- One half of a 1,440 × 950 × 50 mm fixture plate; the shop can't machine 1.4 m in one piece.
- Datum: far corner on the column side; x across, y from the far end.
- Other half: a tongue 25 thick lies underneath from y 485 to 645. Sixteen M8 screws come up through it at y 510 and 620, eight per row at 120; 8 mm dowels at x 115 and 835, y 565.
- Column: centred at x 150, y 120, six M8 at x ±62, 80 apart; dowels at y ±60 from its centre.
- User's frame: M10 at x 115 and 835, y 345.
- Front edge: M8 at y 167.
- Fixtures: M6 at 60 pitch from x 25, y 30; seven openings 106 × 28 at 240 pitch, centred at y 198 and 438; M8 as well as M6 beside the openings and along the far end.
- Earth: M4 at x 68, y 128.
- Loads: 600 N, 460 above the plate, and 10 kN there for an instant when the carriage runs onto its end stops, both shared with the other half's column; 300 N·m forward; 125 N lift.
- 20 yearly.

This half is 645 mm long with its tongue, which suits the shop's machines. It is milled from 50 mm plate in 6061-T6.

The tongue is the upper half of the lap, 160 mm long and 25 mm thick. The joining screws come from below into blind M8 threads 17.5 mm deep. Their drill holes stop 3.75 mm under the surface, and the drill's point 1.7 mm under it, so none of them shows among the fixture threads.

The tongue's edge is set back only 0.05 mm at the top seam, while the lower joint has 0.3 mm. The halves therefore close at the top, where fixtures cross the joint. That seam squares the piece, so only one of the joint's two dowel holes is a close fit; the other has 0.5 mm of play.

Fixture threads that would fall under the column or into an opening are left out. The M10 heads are sunk 12 mm, below the working surface. A 1.5 mm chamfer runs round the top, except along the seam.

A run onto the end stops is the column screws' worst load. Half of 10 kN, 460 mm up, tips the column with at most 2,300 N·m. About the end of its 240 mm foot, the two farthest M8 screws then take 4.1 kN each, against the 17 kN or so to which a class 8.8 screw is tightened.

CAD program (CadQuery, mm):

```python
"""Far base. It is drawn in its place in the whole plate: y runs from the other half's end, so the brief's y is 1440 less the program's. x is the brief's, and z = 0 is the underside."""

import math
import cadquery as cq

PITCH = {3: 0.5, 4: 0.7, 5: 0.8, 6: 1, 8: 1.25, 10: 1.5}
TAP_DRILL = {3: 2.5, 4: 3.3, 5: 4.2, 6: 5, 8: 6.8, 10: 8.5}
CLEARANCE = {3: 3.4, 4: 4.5, 5: 5.5, 6: 6.6, 8: 9, 10: 11}
COUNTERBORE = {3: 6.5, 4: 8, 5: 10, 6: 11, 8: 15, 10: 18}
DOWEL_PRESS, DOWEL_SLIP, DOWEL_PLAY, REAMING = -0.02, 0.02, 0.5, 0.15  # the holes of ISO 2338 m6 pins
BASE_W, BASE_L, BASE_T, BASE_CORNER, BASE_EDGE = 950, 1440, 50, 3, 1.5
LAP_Y, LAP_W, LAP_ROWS, LAP_SEAM = 875, 160, 110, 0.05  # two lapped halves, each within the router's table
GRID, GRID_X, GRID_Y, GRID_DEPTH = 60, 25, 30, 14  # M6 fixture grid
SLOT_L, SLOT_W, SLOT_X, SLOT_Y, SLOT_PITCH = 106, 28, 125, 42, 240
STATION_HOLES = [(-32, -30, 6), (-10, -30, 8), (13, -30, 6), (-36, -62, 6), (-10, -62, 8), (10, -62, 6)]  # from each slot: x, y, thread
ANCHOR_X, ANCHOR_Y, ANCHOR_SINK = 115, 345, 12  # M10 screws hold the base down on the user's frame
BOSS_Y = 167
COLUMN_X = 150
COLUMN_L = 240
FLANGE_W = 140
COLUMN_BOLT_X = 62
COLUMN_BOLT_PITCH = 80
COLUMN_DOWEL_Y = 60
COLUMN_Y = BASE_L - COLUMN_L / 2
BASE_EARTH = (68, 1312)


def tapped(places, size, depth):
    """A blind thread, drilled three pitches deeper."""
    return places.cboreHole(TAP_DRILL[size], size, depth, depth + 3 * PITCH[size])


def reamed(places, d, depth):
    return places.cboreHole(round(d, 1) - REAMING, d, depth, depth + 1)


def span(width, middle=0):
    return middle - width / 2, middle + width / 2


lap, level = span(LAP_W, LAP_Y), BASE_T / 2


def base_slots():
    return [(SLOT_X + i * SLOT_PITCH, SLOT_Y + j * SLOT_PITCH) for i in range(4) for j in range(7) if i or 0 < j < 5]


def base_threads():
    """The fixture threads as (x, y, size), less those that would fall under a column or into an opening."""
    def free(x, y):
        under_column = abs(x - COLUMN_X) < FLANGE_W / 2 + 3 and abs(y - COLUMN_Y) < COLUMN_L / 2 + 3
        in_slot = any(abs(x - u) < SLOT_L / 2 + 5 and abs(y - v) < SLOT_W / 2 + 8 for u, v in base_slots())
        return lap[0] < y < BASE_L - 8 and not (under_column or in_slot)

    stations = [(u + x, v + y, size) for u, v in base_slots() for x, y, size in STATION_HOLES]
    grid = [(x, y, 6) for x in range(GRID_X, BASE_W, GRID) for y in range(GRID_Y, BASE_L, GRID)]
    grid = [hole for hole in grid if all(math.dist(hole[:2], other[:2]) > 12 for other in stations)]
    return [hole for hole in grid + stations if free(*hole[:2])]


base = (
    cq.Workplane("XY")
    .box(BASE_W, BASE_L, BASE_T, centered=False)
    .edges("|Z")
    .chamfer(BASE_CORNER)
    .pushPoints([(x, y) for x, y in base_slots() if LAP_Y < y < BASE_L])
    .slot2D(SLOT_L, SLOT_W)
    .cutBlind(BASE_T)
    .faces(">Z")
    .edges()
    .chamfer(BASE_EDGE)
)

joint = [(lap[0] + LAP_SEAM, BASE_T), (lap[0] + LAP_SEAM, level), (lap[1], level), (lap[1], 0), (0, 0), (0, BASE_T)]
base = base.cut(cq.Workplane("YZ").polyline(joint).close().extrude(BASE_W))

# Top face: fixture threads, anchors and the earth stud
base = base.copyWorkplane(cq.Workplane("XY", origin=(0, 0, BASE_T)))
for size in (6, 8):
    base = tapped(base.pushPoints([(x, y) for x, y, d in base_threads() if d == size]), size, GRID_DEPTH)
base = base.pushPoints([(x, BASE_L - ANCHOR_Y) for x in (ANCHOR_X, BASE_W - ANCHOR_X)]).cboreHole(
    CLEARANCE[10], COUNTERBORE[10], ANCHOR_SINK
)
base = tapped(base.pushPoints([BASE_EARTH]), 4, 8)

# Column foot
base = base.copyWorkplane(cq.Workplane("XY", origin=(COLUMN_X, COLUMN_Y, BASE_T)))
base = tapped(base.rarray(2 * COLUMN_BOLT_X, COLUMN_BOLT_PITCH, 2, 3), 8, 18)
base = reamed(base.pushPoints([(0, -COLUMN_DOWEL_Y), (0, COLUMN_DOWEL_Y)]), 8 + DOWEL_PRESS, 12)

# Boss on the side
base = base.copyWorkplane(cq.Workplane("YZ", origin=(BASE_W, BASE_L - BOSS_Y, BASE_T / 2)))
base = tapped(base.pushPoints([(0, 0)]), 8, 18)

# Lap, drilled from below
under_lap = cq.Plane(origin=(BASE_W / 2, LAP_Y, level), xDir=(1, 0, 0), normal=(0, 0, -1))
base = base.copyWorkplane(cq.Workplane(under_lap))
base = tapped(base.rarray(2 * GRID, LAP_ROWS, 8, 2), 8, 17.5)
# The first dowel locates. The second has play, as the lap's seam turns the piece square.
base = reamed(base.pushPoints([(-6 * GRID, 0)]), 8 + DOWEL_SLIP, 9)
base = reamed(base.pushPoints([(6 * GRID, 0)]), 8 + DOWEL_PLAY, 9)

result = base
```
